The tail boom of an unmanned helicopter has four 20 mm square longerons, and each side needs an upright 635 mm behind the boom's root. There the axes of the upper and lower longeron are 250 mm apart; toward the tail the lower one rises by 3.2° and the upper one by 1.7°. Two crossed 10 mm diagonals end on the upright's front face, about 25.5 mm inside each longeron's axis, and thin gussets lie flush across its ends on the outer side, but the next 235 mm of each side have no diagonals, so the upright must pass on up to 30 N m of bending at each end. Mass at the tail counts, the boom stands outdoors, and 20 are needed a year.

With an open bay behind it, this post works as part of a stiff frame and not just as a strut. It needs bending strength at its ends, with little mass.

A 20 mm square tube with a 1 mm wall has a section modulus of 0.44 cm³, so 30 N m give 68 MPa. S355 at that level leaves room for the welds. The tube is as wide as the longerons, which keeps the outer side flush for the gussets, and its flat front gives the two diagonals a plain face to end on.

The longerons converge, so the two ends are not parallel: 3.2° at the bottom and 1.7° at the top, with 230 mm between them on the axis. The post must be welded in the right way up. It is sawn from stock tube and painted with the boom.

The part in build123d (millimetres):

```python
"""First boom post, drawn lying down: X runs up the post from the middle of its lower end, Y points to the boom's root and Z to the outer side."""

import math
from typing import NamedTuple
from build123d import *

AFT = Vector(0, 1, 0)
UP = Vector(0, 0, 1)
BAR = 25
TOP_Z = 1195
DECK_Z = TOP_Z + BAR / 2
DECK_T = 12
DECK_TOP = DECK_Z + DECK_T
BOOM_ROOT, BOOM_END, BOOM_BAR = 1100, 4040, 20
BOOM_POSTS = ((1735, 1970), (2685, 2875))  # two pairs, each with a window between them
BOOM_TOP, BOOM_BOTTOM = (1060, 1145), (793, 955)  # height of the longerons at root and end
BOOM_HALF = (120, 70)  # the boom tapers in plan too


def tan(angle):
    return math.tan(math.radians(angle))


def frame(origin, z=UP, x=None):
    return Location(Plane(Vector(origin), x_dir=x, z_dir=z))


def point(place, *p):
    return (place * Pos(Vector(*p))).position


def way(place, *v):
    return point(place, *v) - place.position


def wall(normal, at):
    return Plane(normal * at, z_dir=normal)


class Tube(NamedTuple):
    """A length of stock along its own X, with the saw's angles at each end and its place in the airframe."""
    section: dict
    length: float
    start: dict
    end: dict
    place: Location

    def face(self, toward):
        normal = max((way(self.place, 0, *n) for n in ((1, 0), (-1, 0), (0, 1), (0, -1))), key=toward.dot)
        size = self.section["w" if abs(normal.dot(way(self.place, AFT))) > 0.5 else "h"]
        return Plane(self.place.position + normal * size / 2, z_dir=normal)


def box(w, h, thick):
    return dict(type="box", w=w, h=h, wall=thick, r=1.5 * thick)


def tube(section, a, b, start=None, end=None, flat=None):
    """The member on the line from a to b, cut to the faces start and end. flat: the way of the section's h."""
    a, b = Vector(a), Vector(b)
    along = (b - a).normalized()
    a, b = (p + along * ((f.origin - p).dot(f.z_dir) / along.dot(f.z_dir)) if f else p for p, f in ((a, start), (b, end)))
    flat = flat or (along.cross(start.z_dir) if start else UP)
    plane = Plane(a, x_dir=along, z_dir=flat - along * flat.dot(along))
    cuts = [{word: -math.degrees(math.atan(f.z_dir.dot(v) / f.z_dir.dot(along))) if f else 0 for word, v in (("mitre", plane.y_dir), ("bevel", plane.z_dir))} for f in (start, end)]
    return Tube(section, (b - a).length, *cuts, Location(plane))


LONGERON = box(BOOM_BAR, BOOM_BAR, 1.5)
LIGHT = box(BOOM_BAR, BOOM_BAR, 1)


def boom_at(line, y):
    """A size that runs straight from the boom's root to its end."""
    return line[0] + (line[1] - line[0]) * (y - BOOM_ROOT) / (BOOM_END - BOOM_ROOT)


def boom_point(line, y):
    """On the axis of a port longeron."""
    return Vector(boom_at(BOOM_HALF, y), y, boom_at(line, y))


BOOM_OUT = Vector(BOOM_END - BOOM_ROOT, BOOM_HALF[0] - BOOM_HALF[1], 0).normalized()  # square to the port side
BOOM_FACES = (wall(AFT, BOOM_ROOT), wall(AFT, BOOM_END))


def longeron(line):
    return tube(LONGERON, boom_point(line, BOOM_ROOT), boom_point(line, BOOM_END), *BOOM_FACES, BOOM_OUT)


def boom_post(y):
    return tube(LIGHT, boom_point(BOOM_BOTTOM, y), boom_point(BOOM_TOP, y), longeron(BOOM_BOTTOM).face(UP), longeron(BOOM_TOP).face(-UP), BOOM_OUT)


FIRST_BOOM_POST, SECOND_BOOM_POST, THIRD_BOOM_POST, FOURTH_BOOM_POST = (boom_post(y) for pair in BOOM_POSTS for y in pair)
UNDER = (Align.CENTER, Align.CENTER, Align.MAX)


def holes(d, depth, points, out=UP):
    """Holes that enter at the points, from the side that out points to."""
    with Locations(*[frame(p, out) for p in points]):
        Cylinder(d / 2, depth, align=UNDER, mode=Mode.SUBTRACT)


def through(d, points, axis=UP, reach=200):
    holes(d, 2 * reach, [Vector(p) + axis * reach for p in points], axis)


def stock(section, at):
    with BuildSketch(Plane.YZ.offset(at)) as shape:
        if section["type"] == "tube":
            Circle(section["d"] / 2)
            Circle(section["d"] / 2 - section["wall"], mode=Mode.SUBTRACT)
        elif section["type"] == "box":
            RectangleRounded(section["w"], section["h"], section["r"])
            RectangleRounded(section["w"] - 2 * section["wall"], section["h"] - 2 * section["wall"], section["r"] - section["wall"], mode=Mode.SUBTRACT)
        else:
            Rectangle(section["w"], section["h"])
    return shape.sketch


def sawn(member, *drilled):
    """The member with its mitres; drilled: (diameter, axis, points) in the airframe's coordinates."""
    own, spare = member.place.inverse(), 80
    with BuildPart() as piece:
        extrude(stock(member.section, -spare), member.length + 2 * spare)
        for x, cut, keep in ((0, member.start, Keep.TOP), (member.length, member.end, Keep.BOTTOM)):
            split(bisect_by=Plane((x, 0, 0), z_dir=(1, -tan(cut["mitre"]), -tan(cut["bevel"]))), keep=keep)
        for d, axis, points in drilled:
            through(d, [point(own, p) for p in points], way(own, axis), DECK_TOP + BAR + 10)
    return piece.part


result = sawn(FIRST_BOOM_POST)
```
